A crossed roller bearing is filled through a 6 mm radial hole in its outer ring, and this piece closes that hole and carries the rollers across it. Taking the bearing's centre as origin, the ring runs from radius 26.25 to a ground pilot at radius 35, which nothing may overtop. Its V raceway has 45° flanks for 4 mm rollers on a 51.5 mm circle, with a root relief 1.1 wide out to radius 28.75. A 2 mm dowel, parallel to the bearing's axis at radius 32, passes through ring and plug. A passing roller pushes outward with up to 175 N. It runs in grease; 2,000 are needed yearly.

Rollers must cross the joint without a step, so the plug is of 100Cr6 like a bearing ring: turned, its end milled to the raceway's curve, hardened and ground on the shank. It is then pinned in its own ring, and the raceway is finish-ground through both. The two stay a pair.

The shank is 5.995 mm, 0.005 under the hole. The dowel holds the plug in and keeps its V in line. It works in double shear, at 175/(2 × 3.14) = 28 MPa.

The outer end is flat and stops at 34.8 mm. At full length its corners would reach √(35² + 2.85²) = 35.12 mm and stand proud of the pilot. Sunk by 0.2, they stay at 34.92.

The model, in CadQuery:

```python
"""Filling plug. Along x, with the bearing's centre as origin. It is pinned in its ring when the raceway is ground, so that the raceway runs across its end without a step."""

import math
import cadquery as cq

BREAK = 0.15
GEAR_FIT = 0.005
DOWEL_D = 2
BODY_D = 70
FIXED_PCD = 64
ROLLER_PCD = 51.5
ROLLER_D = 4
RING_GAP = 1
OUTER_BORE = ROLLER_PCD + RING_GAP
RACE_HALF = ROLLER_D / math.sqrt(2)
RELIEF_W, RELIEF_DEPTH = 1.1, 3
FILL_D, PLUG_SUNK = 6, 0.2


def race(d, z, side):
    """The V raceway in a face of diameter d, with the grinding relief at its root, from below; side is 1 in the outer ring."""
    flank = RACE_HALF - abs(d - ROLLER_PCD) / 2
    edge, root = ROLLER_PCD + side * (2 * RACE_HALF - RELIEF_W), ROLLER_PCD + side * 2 * RELIEF_DEPTH
    return [(d, z - flank), (edge, z - RELIEF_W / 2), (root, z - RELIEF_W / 2), (root, z + RELIEF_W / 2), (edge, z + RELIEF_W / 2), (d, z + flank)]


# The V starts at the rollers' pitch circle, so that it runs clear of the plug's end
raceway = (
    cq.Workplane("XZ")
    .polyline([(-d / 2, z) for d, z in race(ROLLER_PCD, 0, 1)])
    .close()
    .revolve(360, (0, 0), (0, 1))
)

dowel_hole = (
    cq.Workplane("XY", origin=(FIXED_PCD / 2, 0, 0))
    .circle(DOWEL_D / 2)
    .extrude(FILL_D, both=True)
)

plug = (
    cq.Workplane("YZ")
    .workplane(offset=OUTER_BORE / 2)
    .circle((FILL_D - GEAR_FIT) / 2)
    .extrude((BODY_D - OUTER_BORE) / 2 - PLUG_SUNK)
    .faces(">X")
    .edges()
    .chamfer(BREAK)
    .cut(raceway)
    .cut(dowel_hole)
)

result = plug
```
